- Holds a round sensor board over a turning magnet, on top of a robot's wheel module.
- Datum: the plate's top face, z = 0, and the steering axis.
- A 10 mm column comes up through the plate and ends at z = 4.6, with the magnet flush in its end. The board's underside must be 0.5 mm above it.
- Board: 25 mm across, 1.0 mm thick, with parts on top. Two 2.2 x 6.5 mm tapping screws, 9.3 mm from the axis, at 135° and -45°.
- The plate has a recess 23 mm across and 1 mm deep round the column.
- Four M3 screws, 18.7 mm from the axis, at 0°, 90°, 180° and 270°, clamp this part under posts 6.5 mm across and 8.5 mm long. A flat cover lies on the posts.
- The board's plug enters at 45°.
- Indoors, dust and shocks; no real load. Eight a year.

Eight small non-magnetic cups a year with a stepped inside suit printing. In PETG the part stands on its flat end and needs no supports.

The sensor's gap sets the main height: the floor is 5.1 mm thick, so the board lies 0.5 mm above the column. The column turns in an 11.5 mm hole with 0.75 mm round it. Above the floor a pocket of 25.8 mm takes the board, inside a 1.6 mm wall. The board's screws cut their own thread in 1.8 mm holes. They reach 5.5 mm below the board, so their tips pass the floor by 0.4 mm and end in the plate's recess.

A flange 1.2 mm thick spreads to the four M3 screws, and the posts clamp it. The wall is 9.4 mm high, 0.3 mm below the cover, so the clamping force runs through the posts and not through the cup's wall. An 8 mm slot at 45° starts level with the board's top and lets the plug in. A shallow V groove runs round the outside.

CAD program (CadQuery, mm):

```python
"""Encoder housing."""

import cadquery as cq

CLEAR = {3: 3.4, 4: 4.5, 5: 5.5, 6: 6.6}

COLUMN_HOLE = 11.5
ENCODER_R = 18.7
ENCODER_EAR_R = 4
ENCODER_POST_H = 8.5
HOUSING_D, HOUSING_FLANGE, HOUSING_FLOOR, HOUSING_SLOT, HOUSING_SEAM, HOUSING_SEAM_Z = 29, 1.2, 5.1, 8, 0.5, 4.5
BOARD_D = 25
BOARD_T = 1.0
BOARD_SCREW_Y = 9.3

height = HOUSING_FLANGE + ENCODER_POST_H - 0.3

flange = cq.Workplane("XY").polygon(4, 2 * ENCODER_R).offset2D(ENCODER_EAR_R).extrude(HOUSING_FLANGE)
barrel = cq.Workplane("XY").circle(HOUSING_D / 2).extrude(height)
column_hole = cq.Workplane("XY").circle(COLUMN_HOLE / 2).extrude(height)
pocket = (
    cq.Workplane("XY", origin=(0, 0, HOUSING_FLOOR))
    .circle((BOARD_D + 0.8) / 2)
    .extrude(height - HOUSING_FLOOR)
)
seam = (
    cq.Workplane("XZ")
    .polyline([
        (HOUSING_D / 2 + k * HOUSING_SEAM, HOUSING_SEAM_Z + j * HOUSING_SEAM)
        for k, j in ((-1, 0), (1, -2), (1, 2))
    ])
    .close()
    .revolve(360, (0, 0, 0), (0, 1, 0))
)
# the plug's way in
slot = (
    cq.Workplane("XY", origin=(0, 0, HOUSING_FLOOR + BOARD_T))
    .box(HOUSING_D, HOUSING_SLOT, height, centered=(False, True, False))
    .rotate((0, 0, 0), (0, 0, 1), 45)
)
post_holes = (
    cq.Workplane("XY")
    .polarArray(ENCODER_R, 0, 360, 4)
    .circle(CLEAR[3] / 2)
    .extrude(HOUSING_FLOOR)
)
board_holes = (
    cq.Workplane("XY")
    .polarArray(BOARD_SCREW_Y, 135, 360, 2)
    .circle(1.8 / 2)
    .extrude(HOUSING_FLOOR)
)

result = (
    flange.union(barrel)
    .cut(column_hole)
    .cut(pocket)
    .cut(post_holes)
    .cut(board_holes)
    .cut(seam)
    .cut(slot)
)
```
